We need the finger of a small robot gripper, two per robot and 400 a year. Students may want to swap it for their own, so it comes off with two screws.

Axes: x along the tool from the rail's middle, y outward from the middle of the carriage that holds it, z up. The carriage's front face is at x 10, its inner face at y -5, and it is 26 high. A guide sleeve round the rail, 14 high, sticks out of the inner face to y -13.5 and ends at x 7. Two M2.5 screws enter the carriage at x 0, z ±10, from the inner side.

A foam pad, 22 x 20 and 4 thick, is stuck to the gripping face. When shut, the carriage's middle is 15 mm from the tool axis and each pad should be pressed in by 1 mm. The tip should reach past x 40. A stalled motor presses with up to 120 N at x 31.

The shut position fixes the gripping face: 15 - 4 + 1 = 12 mm inward of the carriage's middle. From there a flange, 7 mm thick, fills the space back to the carriage's inner face. It has a cut-out of 14.3 for the sleeve, which leaves an arm above and below with one screw each.

The blade runs to x 43 and carries the pad from 20 to 42. It is deepest at the root, 17 mm, and tapers to 3 at the tip, as the bending does. I hollow it from the outside, which leaves a 4 mm gripping plate and two side ribs. At x 17, where a small window crosses the plate, the ribs alone have about 290 mm³: 120 x 14 / 290 = 5.8 MPa. The flange's two arms work harder. The finger levers on the carriage's front edge, so the screws hold 120 x 21 / 10 = 252 N, and 252 x 7.2 / 96 = 19 MPa, under half of PETG's strength.

It is a PETG print on its gripping face. That face comes out flat for the pad, the hollow opens upward, and the layers run along the finger, so bending doesn't split them.

The model, in OpenSCAD:

```openscad
// Finger.

$fn = 96;

RAIL_X = 131;
TIP_X = 174;
GRIP_SHUT = 15;
CLEAR_2_5 = 2.9;  // ISO 273, medium
PLAY = 0.15;
CAR_FRONT = 10;
CAR_HALF = 13;
CAR_W = 10;
CAR_SCREWS = 10;
CAR_SLEEVE = 7;
PAD_T = 4;
PAD_SQUEEZE = 1;
FINGER_IN = GRIP_SHUT - PAD_T + PAD_SQUEEZE;
FINGER_TIP = TIP_X - RAIL_X;
FINGER_HEEL = -5;
FINGER_KNUCKLE = [37, -3];
FINGER_WALL = 3;
FINGER_TIP_HALF = 12;
FINGER_HOLLOW = [14, 18];
FINGER_WINDOW = [4, 9.5];
EDGE = 1.8;
TIP_R = 1.5;
HOLLOW_R = 2;

inner = -FINGER_IN;
half = CAR_W / 2;

// An outline that is symmetric about x, from its upper side.
function both_sides(points) = concat(
    [for (p = points) [p[0], -p[1]]],
    [for (i = [len(points) - 1 : -1 : 0]) points[i]]
);

// The finger from above; over lengthens it past its front, inner and tip faces.
module profile(over = 0) {
    polygon([
        [CAR_FRONT - over, inner - over],
        [FINGER_TIP + over, inner - over],
        [FINGER_TIP + over, inner + FINGER_WALL - over],
        FINGER_KNUCKLE,
        [CAR_FRONT + 2, half],
        [CAR_FRONT - over, half]
    ]);
}

// Only the outer edges are chamfered; the front, inner and tip faces stay whole.
module body() {
    hull() {
        linear_extrude(2 * (CAR_HALF - EDGE), center = true)
            profile();
        linear_extrude(2 * CAR_HALF, center = true)
            intersection() {
                profile();
                offset(delta = -EDGE) profile(over = 5);
            }
    }
}

module side() {
    difference() {
        // rounded at the tip, sharp at the heel
        hull() {
            offset(r = TIP_R) offset(delta = -TIP_R)
                polygon(both_sides([
                    [FINGER_HEEL, CAR_HALF],
                    [FINGER_TIP / 2, CAR_HALF],
                    [FINGER_TIP, FINGER_TIP_HALF]
                ]));
            translate([FINGER_HEEL, -CAR_HALF])
                square([FINGER_TIP / 2 - FINGER_HEEL, 2 * CAR_HALF]);
        }
        square(2 * (CAR_SLEEVE + PLAY), center = true);
        translate([FINGER_HOLLOW[0] + 1 + FINGER_WINDOW[0] / 2, 0])
            square(FINGER_WINDOW, center = true);
        for (y = [-CAR_SCREWS, CAR_SCREWS])
            translate([0, y]) circle(d = CLEAR_2_5);
    }
}

module hollow() {
    translate([0, inner + FINGER_WALL + 1 + 2 * FINGER_IN, 0])
        rotate([90, 0, 0])
            linear_extrude(2 * FINGER_IN)
                translate([FINGER_HOLLOW[0], -FINGER_HOLLOW[1] / 2])
                    offset(r = HOLLOW_R) offset(delta = -HOLLOW_R)
                        square([FINGER_TIP, FINGER_HOLLOW[1]]);
}

module finger() {
    difference() {
        intersection() {
            union() {
                body();
                // the flange on the carriage's inner face
                translate([FINGER_HEEL, inner, -CAR_HALF])
                    cube([CAR_FRONT - FINGER_HEEL, FINGER_IN - half, 2 * CAR_HALF]);
            }
            rotate([90, 0, 0])
                linear_extrude(4 * FINGER_IN, center = true)
                    side();
        }
        hollow();
    }
}

finger();
```
